Coarse sun sensors look out from the four lower corners of a satellite. Each needs a carrier that holds it clear of the side panel and its blankets.

Datum: a point on the corner post's outer face, with x across, y up and z outward; x and y are turned 10 degrees clockwise, seen from outside.

- Post: M4 threads at (-16, 3) and (-5, 3). The post's face ends near x = 10.
- Sensor: stands on a 14 × 14 mm wedge, bonded to a flat seat at z = 66 that faces outward, centred at (-12, -30).
- A side panel starts just above: nothing above y = 11 within 20 mm of the post's face.
- Sensor and wedge weigh about 20 g; launch gives 8 g in any direction.
- Outdoors in orbit: sun, shade and vacuum.
- Four a year, all alike.

The bracket itself weighs about 80 g, four times what it carries. Even so the load is tiny, (0.02 + 0.08) kg × 8 × 9.81 = 7.8 N, so the shape only has to bridge from the post to the seat. A Z of 3 mm 5052-H32 sheet does that with two bends and no joint.

The foot is 20 mm tall and ends at y = 10, under the side panel. The web rises from the foot's lower edge, and the outer leg runs 72 mm down from there, with its outer face at z = 66. The wedge lies fully on it.

The strip is 68 mm wide, from x = -22 to 46. Both screws sit near one end, where the post is. Their 4.5 mm holes start less than 5 mm from the bend, so they are drilled after bending; cut earlier, they could be pulled out of round. The outer leg also has fifteen 4 mm holes, which the laser cuts with the outline.

The model, in FreeCAD:

```python
"""Sensor bracket."""

import FreeCAD as App
import Part
from FreeCAD import Vector

CLEAR = {2.5: 2.9, 3: 3.4, 4: 4.5, 5: 5.5, 6: 6.6, 8: 9, 12: 13.5}  # clearance holes, ISO 273
SENSOR_OUT = 63
SENSOR_T = 3
SENSOR_SCREWS = [(-16, 3), (-5, 3)]


def rounds(d, z0, z1, spots=((0, 0),)):
    return [Part.makeCylinder(d / 2, abs(z1 - z0), Vector(x, y, min(z0, z1))) for x, y in spots]


def holes(shape, d, z0, z1, spots=((0, 0),)):
    return shape.cut(rounds(d, z0, z1, spots))


def folded(t, r, path, other, x, width):
    """Bent sheet with inside radius r: one face runs through path, the other through other, t to its left."""
    points = [Vector(x, y, z) for y, z in path + other[::-1]]
    sheet = Part.Face(Part.makePolygon(points + points[:1])).extrude(Vector(width, 0, 0))
    inside, outside = [], []
    for a, p, b, q in zip(path, path[1:], path[2:], other[1:]):
        left = (p[0] - a[0]) * (b[1] - p[1]) - (p[1] - a[1]) * (b[0] - p[0]) > 0
        inside.append(q if left else p)
        outside.append(p if left else q)
    for radius, corners in ((r, inside), (r + t, outside)):
        middles = [Vector(x + width / 2, y, z) for y, z in corners]
        edges = [e for e in sheet.Edges if any(e.CenterOfMass.distanceToPoint(m) < 1e-4 for m in middles)]
        sheet = sheet.makeFillet(radius, edges)
    return sheet


bracket = folded(
    SENSOR_T,
    3,
    [(-82, SENSOR_OUT), (-10, SENSOR_OUT), (-10, 0), (10, 0)],
    [(-82, SENSOR_OUT + SENSOR_T), (-10 + SENSOR_T, SENSOR_OUT + SENSOR_T), (-10 + SENSOR_T, SENSOR_T), (10, SENSOR_T)],
    -22,
    68,
)
bracket = holes(bracket, 4, SENSOR_OUT, SENSOR_OUT + SENSOR_T, [(x, y) for x in (11, 24, 37) for y in range(-74, -20, 12)])
bracket = holes(bracket, CLEAR[4], 0, SENSOR_T, SENSOR_SCREWS)

result = bracket
Part.show(result)
```
